The wrist of our five-axis waterjet head swings a nozzle bracket 90 degrees each way. This piece joins the bracket to the hollow reducer that drives it.

Distances run from the reducer's output face toward the bracket:
- **Reducer:** 26 H7 pilot, eight M3 threads on a 34 mm circle, and an 18 mm hollow shaft standing 1 mm proud.
- **Bracket:** 60 mm hub, on a shim that starts at 21.5 ± 0.05. On a 24.5 mm radius it has six M4 screws, at 170 to 370 degrees in steps of 40, and two 4 mm dowels, at 190 and 350.
- **Fixed seal cover:** face at 4. Its skirt, 1.5 mm thick on 54.3 mm mean diameter, reaches 7.
- **Hardened sleeve for the lip seal:** 42 mm bore, 4.3 mm long.
- **Water tube:** 6.35 mm, turning with the bracket. Its gland, a 15.9 mm hexagon, ends at 22.

Peak torque is 23 N m. No wet garnet may reach the reducer. Yearly need: 200.

Its seats lie on one axis, so the flange is turned, and 6061-T6 keeps the swinging wrist light.

- **Reducer end:** a 25.97 mm spigot centres it. A 20 mm recess clears the hollow shaft by 1 mm all round. Eight M3 screws sit 5.5 mm deep in the other face, with sealant under their heads.
- **Sealing:** the neck is 42.04 mm, a press fit for the sleeve, because a lip would wear aluminium. A groove 2.7 mm wide and 3 mm deep takes the fixed skirt with 0.6 mm on each side. Packed with grease, it stops garnet before the lip.
- **Tube:** the 6.6 mm bore has an 8.8 mm groove, which squeezes a 1.5 mm O-ring to 1.23.
- **Bracket end:** 23 N m over the dowels' 48.3 mm spacing puts 480 N on each if friction gives nothing. The M4 threads are 10 mm deep and blind, and their drill points stop about 1 mm short of the skirt's groove. A 2 mm relief gives the gland room to be loosened.

CAD program (CadQuery, mm):

```python
"""A flange. The wear sleeve is pressed on its neck. The reducer's screws go in with sealant under their heads.
Z runs the other way from the brief's distances: from the shim's face at 0 up to the reducer's output face at 21.5."""

import cadquery as cq
from math import radians, tan

PITCH = {3: 0.5, 4: 0.7, 5: 0.8, 6: 1, 8: 1.25}
TAP_DRILL = {3: 2.5, 4: 3.3, 5: 4.2, 6: 5, 8: 6.8}
RUN_OUT = 3  # the pitches that the drill goes deeper
DRILL_POINT = tan(radians(31)) / 2  # length of a 118 degree point, in diameters
CLEAR = {3: 3.4, 4: 4.5, 5: 5.5, 6: 6.6}
COUNTERBORE = {3: 6, 4: 8, 5: 9.5}
PLAY, PRESS, LEAD_IN = 0.03, 0.04, 0.5  # a spigot under its H7 seat, a pressed one over it, and the chamfer at the mouth
DOWEL_FIT, REAM_RUN_OUT = 0.02, 1  # dowel holes are reamed this much under or over
TUBE_WAY = 6.6
TUBE_GROOVE = (8.8, 2)
SHAFT_ROOM = 2
EDGE = 0.8
GLAND_ROOM_D = 20
SEAL_COVER_S = 145
WEAR_BORE = 42
FLANGE_GAP = 0.5
SKIRT_D = 54.3
SKIRT_H = 3
SKIRT_ROOM = 2.7
OUTPUT_D, OUTPUT_S = 60, 127
SHIM_T = 0.5
A_FACE_S = OUTPUT_S + SHIM_T
BRACKET_SCREWS, BRACKET_DOWELS, BRACKET_THREAD = (24.5, 6, 170, 40), (24.5, 2, 190, 160), 10  # the side at 90 degrees stays free, where a spanner reaches the gland through the bracket
FLANGE_GRIP = 16
FLANGE_SEAL = 5
GLAND_RELIEF = 2
BRACKET_PIN = (4, 12)
PILOT_H = 2.5
A_GEAR = dict(od=74, flange=7, bolts=(32, 8, 22.5), body=54, depth=26, out_z=19, length=52.5, bore=14, shaft=18,
              out_d=45, pilot=26, out_bolts=(17, 8, 22.5), out_m=3, in_d=27, in_bolts=(10.25, 6, 0), in_z=32.5)
A_GEAR_S = 168
A_OUT_S = A_GEAR_S - A_GEAR["out_z"]


def circle_of(pattern):
    """The places on a bolt circle (radius, number, first angle, and the step if they don't go all round)."""
    radius, count, first, *step = pattern
    step = step[0] if step else 360 / count
    return cq.Workplane("XY").polarArray(radius, first, step, count, fill=False)


def turned(*points):
    """A turned piece, from (radius, height) points."""
    return cq.Workplane("XZ").polyline(points).close().revolve(360, (0, 0, 0), (0, 1, 0))


def blind(places, d, depth, drill, run_out):
    """A tapped or reamed hole over the deeper one of its drill, entered from below."""
    end = depth + run_out
    form = turned((0, 0), (d / 2, 0), (d / 2, depth), (drill / 2, depth), (drill / 2, end), (0, end + DRILL_POINT * drill)).val()
    return places.eachpoint(lambda place: form.moved(place))


def tapped(places, m, depth):
    return blind(places, m, depth, TAP_DRILL[m], RUN_OUT * PITCH[m])


def reamed(places, d, depth):
    return blind(places, d, depth, ream_drill(d), REAM_RUN_OUT)


def tight(pin):
    """Diameter and depth of the hole that a dowel is pressed into."""
    return pin[0] - DOWEL_FIT, pin[1] / 2


def ream_drill(d):
    return round(d - 0.2, 1)


def groove_points(r, groove, z):
    """Points of a section, going down a bore of radius r: the groove of an O-ring that lies at z."""
    d, width = groove
    return (r, z + width / 2), (d / 2, z + width / 2), (d / 2, z - width / 2), (r, z - width / 2)


def pilot_spigot(gear, z):
    """Points of a section, from outside in: the spigot that centres in a reducer's output, and room for the input shaft's end."""
    r, room, top = (gear["pilot"] - PLAY) / 2, gear["shaft"] / 2 + 1, z + PILOT_H
    return (r, z), (r, top - LEAD_IN), (r - LEAD_IN, top), (room, top), (room, z - SHAFT_ROOM)


def skirt_points(width, z, depth):
    """Points of a section, going outward along a face at z: the labyrinth's skirt, or its groove."""
    inner, outer = (SKIRT_D - width) / 2, (SKIRT_D + width) / 2
    return (inner, z), (inner, z - depth), (outer, z - depth), (outer, z)


r, h, neck = OUTPUT_D / 2, A_OUT_S - A_FACE_S, (WEAR_BORE + PRESS) / 2
step, inside, room, edge = SEAL_COVER_S - A_FACE_S - FLANGE_GAP, TUBE_WAY / 2, GLAND_ROOM_D / 2, EDGE - SHIM_T

# An O-ring on the A tube keeps spray out of the reducer's bore
flange = turned((inside, GLAND_RELIEF), (room, GLAND_RELIEF), (room, 0), (r - edge, 0), (r, edge), (r, step),
                *skirt_points(SKIRT_ROOM, step, SKIRT_H)[::-1], (neck, step), (neck, h - LEAD_IN), (neck - LEAD_IN, h),
                *pilot_spigot(A_GEAR, h), (inside, h - SHAFT_ROOM), *groove_points(inside, TUBE_GROOVE, FLANGE_SEAL))
flange = (
    flange
    .cut(circle_of(A_GEAR["out_bolts"]).circle(CLEAR[3] / 2).extrude(h))
    .cut(circle_of(A_GEAR["out_bolts"]).circle(COUNTERBORE[3] / 2).extrude(h - FLANGE_GRIP))
    .cut(tapped(circle_of(BRACKET_SCREWS), 4, BRACKET_THREAD))
    .cut(reamed(circle_of(BRACKET_DOWELS), *tight(BRACKET_PIN)))
)

result = flange
```
